We want the front panel of a small crawler's hood. It lets in cooling air and carries a radio aerial.

Datum is the middle of the panel's lower edge, on the front face. Behind the panel stands a flat steel bulkhead with M6 threads at 160 mm left and right, 30 and 130 mm up. Its air opening is 280 mm wide, from 10 to 135 mm up. The bulkhead itself is 380 mm wide and ends 155 mm up. The hood's side panels are welded on along lines 205 mm left and right. The lid's seal meets the panel 47 mm back and 277 mm up, and the hood's crown there has to run smoothly down to the front face, 205 mm up.

Air needs at least 12,000 mm² of free area. The aerial has an M22 stud and should stand high, above the bulkhead's opening. Branches brush the panel, and it is seen first. Volume 500 a year.

The top curves both ways where the crown runs down into the flat face, so a folded sheet won't do. The panel is drawn from a laser-cut blank of DC01, a soft drawing sheet, 1.2 mm thick, then trimmed and pierced. It is painted once the side panels are welded on.

The crown comes down at about 70° below level and the face stands upright, so left sharp the two would meet in an edge of about 20°. A 20 mm radius, which starts and ends some 4 mm from that edge, runs the crown smoothly into the face. The side panels' designer is asked for the same radius where the edge runs on into them.

The lower part stays flat, lies on the bulkhead and is held by four M6 screws in 6.6 mm holes. So the thin sheet is backed round the bulkhead's opening. Over the opening, and above the bulkhead, it stands alone.

Twelve slots, 124 × 10 mm, stand in two columns of six, 20 mm apart. They all lie over the bulkhead's opening. Each has 1,220 mm², together 14,600 mm². The 10 mm bars between them, and the solid strip down the middle, keep the face stiff and hold back twigs. But nothing backs them: pushed in its middle, a single bar, 114 mm long and 1.2 mm thick, reaches the sheet's yield of some 200 MPa at about 30 N. A branch driven in end-on will dent the grille.

The aerial's 22.3 mm hole is 175 mm up and 70 mm left of the middle, above the slots and the bulkhead's opening. That is 20 mm above the bulkhead's top edge, so the nut behind the panel, 30 mm across its corners, clears it by 5 mm.

The part in FreeCAD (millimetres):

```python
"""The hood's front panel. x points to the machine's right, y forward, z up.

The middle of the panel's lower edge, on the front face, is at (0, 1365, 365).
"""

import math
import FreeCAD as App
import Part
from FreeCAD import Vector

SIDES = (-1, 1)
CLEAR = {6: 6.6}  # clearance holes
HOOD_T, HOOD_SEAM, HOOD_GAP, HOOD_SILL = 1.2, 660, 4, 365
FRONT_ROWS = [(HOOD_SEAM, 316, 814), (800, 319, 803), (950, 320, 785), (1080, 319, 758), (1180, 315, 727), (1255, 307, 692), (1310, 291, 652), (1345, 268, 610), (1365, 240, 570)]  # y, half width, height of the crown
NOSE_Y, NOSE_HALF = FRONT_ROWS[-1][0], 205
NOSE_R = 20  # runs the crown and the flanks smoothly into the front face
LID_LINE = [(640, 748), (1400, 631)]
NOSE_SCREWS, NOSE_AERIAL = [(160 * s, z) for s in SIDES for z in (395, 495)], (-70, 540)


def drill(x, z, d, depth):
    """A hole's cylinder, going back from just ahead of the front face."""
    return Part.makeCylinder(d / 2, depth, Vector(x, NOSE_Y + 1, z), Vector(0, -1, 0))


def wire(pieces):
    """A wire of lines (two points) and arcs (three points)."""
    return Part.Wire([(Part.Arc if len(p) == 3 else Part.LineSegment)(*p).toShape() for p in pieces])


def slot_face(length, width, x, z):
    """An upright slot just ahead of the front face."""
    y, a, r = NOSE_Y + 1, (length - width) / 2, width / 2
    p1, p2 = Vector(x - a, y, z - r), Vector(x + a, y, z - r)
    p3, p4 = Vector(x + a, y, z + r), Vector(x - a, y, z + r)
    return Part.Face(wire([
        (p1, p2),
        (p2, Vector(x + a + r, y, z), p3),
        (p3, p4),
        (p4, Vector(x - a - r, y, z), p1),
    ]))


def rounding(corner, way, inward, centre, radius, r):
    """Start, middle and end of the rounding from an arc to the line that leaves the corner."""
    start = corner + inward * r - centre
    b = start.dot(way)
    s = -b - math.sqrt(b * b - start.dot(start) + (radius - r) ** 2)
    middle = corner + inward * r + way * s
    return (
        centre + (middle - centre).normalize() * radius,
        middle + (corner - middle).normalize() * r,
        corner + way * s,
    )


def hood_section(y, half, top, t, foot):
    """A section across the hood: bulged flank, shoulder crease, sloping roof edge and crown."""
    shoulder = Vector(0.82 * half - 0.6 * t, y, top - 62 - 0.85 * t)
    ridge = Vector(0.58 * half - 0.25 * t, y, top - 13 - t)
    waist = Vector(half - t, y, top - 235)
    sill = Vector(half + 0.02 * (waist.z - foot) - t, y, foot)
    crown = Vector(0, y, top - t)

    # the flank's arc is tangent to the line below the waist
    up = (waist - sill).normalize()
    inward = Vector(-up.z, 0, up.x)
    chord = shoulder - waist
    flank_r = chord.dot(chord) / (2 * chord.dot(inward))
    flank_centre = waist + inward * flank_r

    rise = crown.z - ridge.z
    crown_r = (ridge.x ** 2 + rise ** 2) / (2 * rise)
    crown_centre = crown - Vector(0, 0, crown_r)

    roof = (ridge - shoulder).normalize()
    inward = Vector(-roof.z, 0, roof.x)
    a1, a2, a3 = rounding(shoulder, roof, inward, flank_centre, flank_r, 40 - t)
    b1, b2, b3 = rounding(ridge, roof * -1, inward, crown_centre, crown_r, 40 - t)
    bulge = flank_centre + (waist + a1 - flank_centre * 2).normalize() * flank_r

    def flip(p):
        return Vector(-p.x, p.y, p.z)

    right = [(sill, waist), (waist, bulge, a1), (a1, a2, a3), (a3, b3), (b3, b2, b1)]
    left = [tuple(flip(p) for p in reversed(piece)) for piece in reversed(right)]
    return wire(right + [(b1, crown, flip(b1))] + left + [(flip(sill), sill)])


def even_rows(rows, count):
    """Rows at even steps along a smooth curve through the given ones, and the curve's direction at each."""
    curve = Part.BSplineCurve()
    curve.interpolate([Vector(*row) for row in rows])
    length = curve.length()
    return [curve.getD1(curve.parameterAtDistance(length * k / count, curve.FirstParameter)) for k in range(count + 1)]


def front_body(t):
    """The front section as one solid, t inside its skin."""
    def steep(across_it, ahead):
        return math.hypot(1, across_it / ahead) - 1

    rows = [(round(p.x, 3), p.y - t * steep(way.y, way.x), p.z - t * steep(way.z, way.x)) for p, way in even_rows(FRONT_ROWS, 14)]
    body = Part.makeLoft([hood_section(*row, t, 300 - t) for row in rows], True, False, False, 8)
    if t:
        body = body.cut(Part.makeBox(800, 1500 - NOSE_Y + t, 900, Vector(-400, NOSE_Y - t, 0)))
    edges = [e for e in body.Edges if abs(e.CenterOfMass.y - (NOSE_Y - t)) < 0.1 and e.CenterOfMass.z > 301]
    return body.makeFillet(NOSE_R - t, edges)


def front_trim():
    """What lies below the lid, seen from the side."""
    (y0, z0), (y1, z1) = LID_LINE
    gap, seam = -HOOD_GAP / 2, HOOD_SEAM + HOOD_GAP / 2
    line = [(y1, z1 + gap), (seam, z0 + (z1 - z0) * (seam - y0) / (y1 - y0) + gap)]
    return line + [(seam, 556), (860, 522), (1075, 452), (1100, HOOD_SILL), (y1, HOOD_SILL)]


GRILLE = [(x, z) for x in (-70, 70) for z in range(390, 500, 20)]
GRILLE_SLOT = (124, 10)

points = [Vector(-NOSE_HALF, y, z) for y, z in front_trim()]
trim = Part.Face(Part.makePolygon(points + points[:1])).extrude(Vector(2 * NOSE_HALF, 0, 0))

nose = front_body(0).cut(front_body(HOOD_T)).common(trim)
openings = [slot_face(*GRILLE_SLOT, x, z).extrude(Vector(0, -4, 0)) for x, z in GRILLE]
openings += [drill(x, z, CLEAR[6], 4) for x, z in NOSE_SCREWS]
openings.append(drill(*NOSE_AERIAL, 22.3, 4))
nose = nose.cut(openings)

result = nose
Part.show(result)
```
